This part closes the rear of a weather cap that guards the lid nuts of an outdoor transformer; 1,200 a year, one each. Heights are from the tank's base, x from its centre, y backward from the tank's front.

The cap's roof and sides are one 2.5 mm sheet, 760 mm wide outside, with its top at 910, 50 mm shoulders, its lower edge at 815 and its rear edge at y = 494. The tank's rear wall is at y = 470. On it stand three forks, at x = -280, 0 and 280. Their 4 mm slots are open to the rear, span heights 815 to 819 and run from y = 475 to 488. They must carry the cap's rear and hold it down when it is slid on from behind.

The open hood presses on the roof with up to 160 N at each of x = ±188, near the rear edge. No spanner may reach the M8 nuts from below. A 140 x 64 mm nameplate goes on the outside, centred at height 860, with 3 mm rivets at ±63 and ±25 mm.

The back has to fill the cap's outline and end in something that the forks can grip. One laser-cut and bent sheet of 2.5 mm S235 does both, and its thickness matches the cap that it is welded into.

The upright panel follows the roof and shoulders with a 0.2 mm gap for the weld. At its foot the sheet turns forward in an 18 mm flange, which enters the forks by 12 mm and stops 1 mm short of their roots. In the 4 mm slots it has 1.5 mm of play for paint. The flange ends 6 mm from the tank's wall. A spanner pushed up through that gap stands upright and can't be laid level on a lid nut.

The hood's load doesn't set the thickness. Between two forks, 160 N gives 160 x 188 x 92 / 280 = 9,900 N·mm. The panel stands 92 mm high, so the stress is about 3 MPa.

Four 3.2 mm holes for the nameplate's rivets are cut with the outline.

The part in OpenSCAD (millimetres):

```openscad
// Cap back. Its folded edge slides into the forks on the tank.

$fn = 192;

WIDTH = 760;
HEIGHT = 910;
SHOULDER_R = 50;
TANK_D = 470;
WELD_GAP = 0.2;
// weather cap's skirt
CAP_Z = 815;
CAP_D = TANK_D + 24;
CAP_FOLD = 18;
NAMEPLATE_W = 140;
NAMEPLATE_H = 64;
NAMEPLATE_Z = 860;
RIVET_INSET = 7;
RIVET_HOLE = 3.2;
SKIN_T = 2.5;
SKIN_R = 2.5;

SIDES = [-1, 1];
NAMEPLATE_RIVETS = [
    for (i = SIDES, j = SIDES)
        [i * (NAMEPLATE_W / 2 - RIVET_INSET), j * (NAMEPLATE_H / 2 - RIVET_INSET)]
];
eps = 0.01;

// Points of the quarter bend, from its foot up to its back.
function bend(radius) = [
    for (k = [0 : $fn / 4])
        let (a = -90 + 360 * k / $fn)
            [CAP_D - SKIN_T - SKIN_R + radius * cos(a),
             CAP_Z + SKIN_T + SKIN_R + radius * sin(a)]
];

// The section of the bent sheet: the fold at the bottom and the upright back.
module strip() {
    inner = bend(SKIN_R);
    polygon(concat(
        [[CAP_D - CAP_FOLD, CAP_Z]],
        bend(SKIN_R + SKIN_T),
        [[CAP_D, HEIGHT], [CAP_D - SKIN_T, HEIGHT]],
        [for (k = [len(inner) - 1 : -1 : 0]) inner[k]],
        [[CAP_D - CAP_FOLD, CAP_Z + SKIN_T]]
    ));
}

// The enclosure's front outline with its round shoulders, drawn in by inset.
module arch(inset, bottom, top) {
    hull() {
        translate([-WIDTH / 2 + inset, bottom])
            square([WIDTH - 2 * inset, top - SHOULDER_R - bottom]);
        for (i = SIDES)
            translate([i * (WIDTH / 2 - SHOULDER_R), top - SHOULDER_R])
                circle(SHOULDER_R - inset);
    }
}

module back() {
    intersection() {
        rotate([90, 0, 90])
            linear_extrude(WIDTH, center = true)
                strip();
        translate([0, CAP_D + eps, 0])
            rotate([90, 0, 0])
                linear_extrude(CAP_FOLD + 2 * eps)
                    difference() {
                        arch(SKIN_T + WELD_GAP, CAP_Z - eps, HEIGHT);
                        for (p = NAMEPLATE_RIVETS)
                            translate([p[0], NAMEPLATE_Z + p[1]])
                                circle(RIVET_HOLE / 2);
                    }
    }
}

back();
```
